Our little robot plays a warrior, and from the back of a hall its head is just a dark box. Give it a helmet plume that people recognise from the side, in a strong red.

It stands on top of the head, which is flat over 75 mm across and 40 mm from front to back. It may rise up to 60 mm above that surface. The head sits on a small neck servo, so keep the weight to a few grams. The robot falls over regularly, sometimes on its head, and children reach for it, so nothing here may be hard or sharp. Indoor use, 100 a year.

A plume is recognised by its outline, so a flat shape set front to back does the job. Red foam sheet, 10 mm thick, weighs very little and simply bends when the robot lands on it. A laser cuts the outline without a die, and the crest is glued to the head.

The base is 34 mm long, inside the 40 mm flat. From there the sides spread to a fan about 64 mm wide, so the crest looks larger than its footing. It is 46 mm high, within the 60 mm allowed.

The upper edge follows a 58 mm radius over 70 degrees. It is broken into nine rounded tufts, each about 8 mm wide, with notches 1.8 mm deep between them. Those suggest a brush from up to about 6 m, where the eye can still make out 1.8 mm; from the back of a hall only the red fan shows. The shallow notches leave no thin strands to tear off.

CAD program (build123d, mm):

```python
"""Crest, drawn lying on its side: y is the height above the head's top, x runs front to back."""

from build123d import *

CREST_T = 10
CREST_BASE = 34
CREST_H = 46
CREST_R = 58
CREST_FAN = 70
CREST_TUFTS = 9
Y = Vector(0, 1, 0)

hub = Vector(0, CREST_H - CREST_R)
rim = [hub + Y.rotate(Axis.Z, CREST_FAN * (k / (2 * CREST_TUFTS) - 0.5)) * (CREST_R - 1.8 * (1 - k % 2)) for k in range(2 * CREST_TUFTS + 1)]
with BuildPart() as crest:
    with BuildSketch():
        with BuildLine():
            Polyline(rim[-1], (-CREST_BASE / 2, 0), (CREST_BASE / 2, 0), rim[0])
            for k in range(CREST_TUFTS):
                ThreePointArc(*rim[2 * k:2 * k + 3])
        make_face()
    extrude(amount=CREST_T)

result = crest.part
```
